A screwdriving spindle gets power and data through one rearward receptacle. This part holds it on the housing's flat top. Datum: the part's front face, on the centre line.

- Receptacle: M11 x 0.75 thread 8 long, flange 14 across behind it, cable pull up to 40 N
- Housing: anodised aluminium, with two M2.5 threads 3.5 behind the datum, 8 each side
- Motor leads, up to 1.1 thick, rise through a housing window 11 wide that ends 8.5 behind the datum, and go forward beneath the receptacle
- In front stands a cover 24 wide and 17 high with R1 top edges; the two should look like one
- The cable's screen is earthed to the housing through this part
- Dust must not enter the window from behind
- 300 needed yearly

The pull decides that this is a solid piece screwed straight to the housing. 40 N at 8.8 mm height tips it about its rear edge, 6.5 behind the screws, and loads each with 27 N, which is little for M2.5.

I mill it from 6061, 24 x 17 in outline to continue the cover, and 10 long, so the 8 mm thread is fully held. Anodising insulates, so thread and foot stay bare for the earth path, and the housing must be bare under the foot too.

The receptacle's centre is 8.8 up. Its flange then lies within the rear face, and 1 mm of metal remains between the thread and a lead channel 11 wide and 2.3 high. The channel stops at 8.5, level with the window's end, and the last 1.5 mm closes the window from behind.

The screws pass through the full height beside the thread, with 1.15 mm between hole and thread, and their heads are countersunk. Outline, thread and channel are all cut from the front in one clamping.

CAD program (build123d, mm):

```python
"""Connector block.

The origin is on the front face's centre line, at the foot; z points rearward and y up.
Values named ..._X are measured from the housing's front end, where the block's front face is at BLOCK_X.
"""

from types import SimpleNamespace
from typing import NamedTuple
from build123d import *

class Step(NamedTuple):
    """One length of a turned outline: a plain or drilled round, cone, thread or groove."""
    kind: str
    d: float
    length: float
    d_end: float
    pitch: float = 0
    start: float = 0

    @property
    def end(self):
        return self.start + self.length

    @property
    def middle(self):
        return self.start + self.length / 2


def plain(d, length):
    return Step("plain", d, length, d)


def thread(d, pitch, length):
    return Step("thread", d, length, d, pitch)


def steps(start=0, **named):
    """Named steps, laid end to end from the front."""
    for name, step in named.items():
        named[name], start = step._replace(start=start), start + step.length
    return SimpleNamespace(**named)


CLEARANCE = {1.6: 1.8, 2: 2.2, 2.5: 2.7}
SUNK_BELOW = 0.1
CORNER_R = 1
COVER_X, COVER_L, COVER_W = 17.5, 113.5, 24
HIGH_H = 17
TOP_SCREW_D, TOP_SCREW_Y, TOP_HEAD_D = 2.5, 8, 4.7  # ISO 14581
TOP_SINK_D = TOP_HEAD_D + 2 * SUNK_BELOW
BLOCK_SCREW_X = 134.5
BLOCK_X, BLOCK_L = COVER_X + COVER_L, 10
SOCKET_H = 8.8  # the receptacle's centre above the body
CHANNEL_W, CHANNEL_H, CHANNEL_L, CHANNEL_R = 11, 2.3, 8.5, 2  # the motor's leads pass under the block
RECEPTACLE = steps(thread=thread(11, 0.75, 8), flange=plain(14, 1), shell=plain(11.9, 5.2))  # Hirose HR10A-10R-12S


def top_plane(height):
    """A level plane at this height above the foot; its x points rearward."""
    return Plane((0, height, 0), x_dir=(0, 0, 1), z_dir=(0, 1, 0))


def block_outline():
    with BuildSketch() as block:
        Rectangle(COVER_W, HIGH_H, align=(Align.CENTER, Align.MIN))
        fillet(block.vertices().group_by(Axis.Y)[-1], CORNER_R)
    return block.sketch


def channel_outline():
    """It runs out through the block's underside."""
    with BuildSketch() as channel:
        with Locations((0, CHANNEL_H)):
            RectangleRounded(CHANNEL_W, CHANNEL_H + 2 * CHANNEL_R, CHANNEL_R, align=(Align.CENTER, Align.MAX))
    return channel.sketch


with BuildPart() as block:
    extrude(block_outline(), BLOCK_L)
    extrude(channel_outline(), CHANNEL_L, mode=Mode.SUBTRACT)
    with Locations((0, SOCKET_H)):
        Hole(RECEPTACLE.thread.d / 2)
    with Locations(top_plane(HIGH_H)):
        with Locations([(BLOCK_SCREW_X - BLOCK_X, side * TOP_SCREW_Y) for side in (-1, 1)]):
            CounterSinkHole(CLEARANCE[TOP_SCREW_D] / 2, TOP_SINK_D / 2, counter_sink_angle=90)

result = block.part
```
